- Joins a servo motor to the bearing block of a ball-screw stage, in line, and clamps the screw's fixed bearings.
- Datum: the block's face (x = 0) on the screw's axis; the motor lies toward −x.
- Block: bore 28, with the bearings' shim 3 inside the face; four M4 threads on a 38 circle.
- Motor: 60 mm square flange at x = −66, pilot 50 × 3, four M5 screws on a 70 circle.
- Between them: a coupling 32 across, from x = −60 to −20. Its clamp screws are at x = −54 and −26, 11 off the axis, and are turned from the side. A lock nut, 20 across its corners, lies from x = −10.5 to −2.5.
- Peak thrust toward the motor: 2,100 N, through the bearings' outer rings.
- Room: at most 34 below the axis.
- 48 a year.

Motor pilot and bearing spigot must share one axis, so a single milled aluminium block carries both. It is 60 mm square, like the motor's flange, and 66 mm long.

A 27.96 mm spigot enters the block's bore by 3 mm and presses on the shim. Peak thrust therefore pulls on the four M4 screws with 525 N each, about 60 MPa in the thread.

Those screws go in from the motor's side, through the main bore. Their 7 mm heads on a 38 mm circle reach a radius of 22.5 mm, so the bore is 46 mm. It also clears the coupling by 7 mm all round. The floor under the heads is 6 mm thick, and its 24 mm hole passes the lock nut.

The bore leaves 7 mm of wall at the flats. The corners have room for the motor's M5 threads, 10 mm deep. Two 8 mm holes in one side admit the key to the coupling's screws.

The model, in CadQuery:

```python
"""Motor bell. Carries the motor; its spigot clamps the outer rings of the fixed bearings, through the shim."""

import math
import cadquery as cq

PITCH = {5: 0.8}
CLEARANCE = {4: 4.5}
LEAD_IN = 0.5
FIXED_BEARING = (12, 28)
SPIGOT_L = 3
SPIGOT_BORE = 24
COUPLING_X = -40
MOTOR_SQUARE = 60
MOTOR_PILOT = 50
MOTOR_PCD = 70
BELL_L, BELL_BORE, BELL_FLOOR, BELL_PCD, BELL_CORNER, PILOT_DEPTH = 66, 46, 6, 38, 3, 3.5
BELL_SPIGOT = FIXED_BEARING[1] - 0.04


def corners(pcd):
    """Side of the square whose corners lie on the pitch circle."""
    return pcd * math.cos(math.pi / 4)


def tapped(size, depth):
    """Blind tapped hole along +Z from its mouth, with the drill's run-out and point."""
    r = round(size - PITCH[size], 1) / 2
    drilled = depth + 3 * PITCH[size]
    return (
        cq.Workplane("XZ")
        .polyline([(0, 0), (size / 2, 0), (size / 2, depth), (r, depth), (r, drilled), (0, drilled + 0.6 * r)])
        .close()
        .revolve(360, (0, 0), (0, 1))
        .val()
    )


bell = cq.Workplane("YZ").rect(MOTOR_SQUARE, MOTOR_SQUARE).extrude(-BELL_L).edges("|X").chamfer(BELL_CORNER)
spigot = cq.Workplane("YZ").circle(BELL_SPIGOT / 2).extrude(SPIGOT_L).faces(">X").edges().chamfer(0.3)

r = MOTOR_PILOT / 2
bore = (
    cq.Workplane("XY")
    .polyline([
        (-BELL_L, 0),
        (-BELL_L, r + LEAD_IN),
        (LEAD_IN - BELL_L, r),
        (PILOT_DEPTH - BELL_L, r),
        (PILOT_DEPTH - BELL_L, BELL_BORE / 2),
        (-BELL_FLOOR, BELL_BORE / 2),
        (-BELL_FLOOR, SPIGOT_BORE / 2),
        (SPIGOT_L, SPIGOT_BORE / 2),
        (SPIGOT_L, 0),
    ])
    .close()
    .revolve(360, (0, 0), (1, 0))
)

block = (
    cq.Workplane("YZ")
    .rarray(corners(BELL_PCD), corners(BELL_PCD), 2, 2)
    .circle(CLEARANCE[4] / 2)
    .extrude(-BELL_FLOOR)
)

tap = tapped(5, 10)
motor = (
    cq.Workplane("YZ", origin=(-BELL_L, 0, 0))
    .rarray(corners(MOTOR_PCD), corners(MOTOR_PCD), 2, 2)
    .eachpoint(lambda loc: tap.moved(loc), True)
)

# in line with the coupling's clamp screws
keys = (
    cq.Workplane("XZ", origin=(COUPLING_X, MOTOR_SQUARE / 2, 0))
    .pushPoints([(-14, 11), (14, 11)])
    .circle(8 / 2)
    .extrude(14)
)

result = bell.union(spigot).cut(bore).cut(block).cut(motor).cut(keys)
```
